A camera tilts in a small drum made of two halves. They meet on the plane through the tilt axis; this is the rear one.

1. Both halves clamp a 12 mm shaft that lies on the tilt axis. Two 3.5 × 25 mm thread-forming screws go in from behind, through cross holes in the shaft, 16 mm to either side of the middle, and bite in the front half.
2. A drive torque of 0.25 N m, with peaks of 0.6 N m, comes in through the shaft.
3. The fixed arm ends 40 mm from the axis. A belt pulley begins 23 mm from the middle on one side.
4. The camera's 3 mm lead leaves on the other side, in a rubber grommet for a 6 mm hole and a 2.5 mm wall.
5. The camera itself is sealed. Water that gets into the drum must run out when it looks level.
6. Light, black, 60 a year.

Inside, this half needs supports for the shaft and deep screw seats; outside it should be a plain thin drum. Sintered PA12, painted, gives both in one piece without a mould.

- The radius of 36 mm clears the arm's end by 4. The half length of 22 mm clears the pulley by 1.
- The wall is 2.5 mm, as the grommet asks.
- Near each end a saddle, 20 mm wide, stands on the end wall and holds the shaft in a half-round seat.
- The screws' heads sit 10 mm behind the axis, at the bottom of 7.4 mm wells. This leaves 4 mm of nylon under each head and, beyond the shaft, 9 mm of screw to bite in the front half. As they pass through the shaft, they also carry the torque.
- When the camera looks level, the lowest point lies on the rim, where the halves meet. A half-round notch there, 6 mm wide and 3 mm deep, drains the drum. A 3 mm hole in the curved wall, 15 degrees from that point, would be too high: a pool 0.8 mm deep, about 0.3 ml, would stay below its edge.

The part in build123d (millimetres):

```python
"""Drum back."""

from functools import cache
from build123d import *

DRUM_R = 36
DRUM_HALF = 22
DRUM_WALL = 2.5
DRUM_SCREWS = 32
LEAD_AT = (-20, -DRUM_HALF, -6)
TILT_SHAFT_D = 12
X = (1, 0, 0)
Z = (0, 0, 1)
NY = (0, -1, 0)
NZ = (0, 0, -1)
BOTH = (1, -1)
DOWN = (Align.CENTER, Align.CENTER, Align.MAX)
CUT = Mode.SUBTRACT


def seat(at, way=Z, x=None):
    """A place whose z points along way; a screw's head lies on that side."""
    return Location(Plane(at, x_dir=x or (Z if abs(way[2]) < 0.5 else X), z_dir=way))


def seats(points, z, way=Z):
    return [seat((x, y, z), way) for x, y in points]


def block(x0, x1, y0, y1, z0, z1, mode=Mode.ADD):
    with Locations(((x0 + x1) / 2, (y0 + y1) / 2, (z0 + z1) / 2)):
        Box(abs(x1 - x0), abs(y1 - y0), abs(z1 - z0), mode=mode)


def drill(places, d, depth, start=0, mode=CUT):
    with Locations(*[p * Pos(0, 0, -start) for p in places]):
        Cylinder(d / 2, depth, align=DOWN, mode=mode)


DRUM_HOLES = seats([(0, s * DRUM_SCREWS / 2) for s in BOTH], -10, NZ)


def drum_form(inset):
    with BuildPart() as body:
        Cylinder(DRUM_R - inset, 2 * (DRUM_HALF - inset), rotation=(90, 0, 0))
        fillet(body.edges().filter_by(GeomType.CIRCLE), 4 - inset)
    return body.part


def drum_half(s):
    """The half with z of that sign; z is the line of sight, y the tilt axis, and x points up when the camera looks level. Saddles at its ends grip the tilt shaft."""
    add(drum_form(0))
    add(drum_form(DRUM_WALL), mode=CUT)
    for k in BOTH:
        block(-10, 10, k * (DRUM_SCREWS / 2 - 3.5), k * (DRUM_HALF - 1), -DRUM_R + 4 if s < 0 else 0, 18)
    split(bisect_by=Plane.XY, keep=Keep.TOP if s > 0 else Keep.BOTTOM)
    Cylinder(TILT_SHAFT_D / 2, 2 * DRUM_HALF, rotation=(90, 0, 0), mode=CUT)


@cache
def make_drum_back():
    with BuildPart() as drum:
        drum_half(-1)
        drill(DRUM_HOLES, 3.8, 10)
        drill(DRUM_HOLES, 7.4, DRUM_R, -DRUM_R)
        drill([seat(LEAD_AT, NY)], 6, DRUM_WALL + 1)  # the grommet of the camera's lead
        drill([Rot(0, -90, 0) * Pos(0, 0, DRUM_R + 1)], 6, DRUM_WALL + 2)  # drain: a half-round notch in the rim, at the lowest point when the camera looks level
    return drum.part


result = make_drum_back()
```
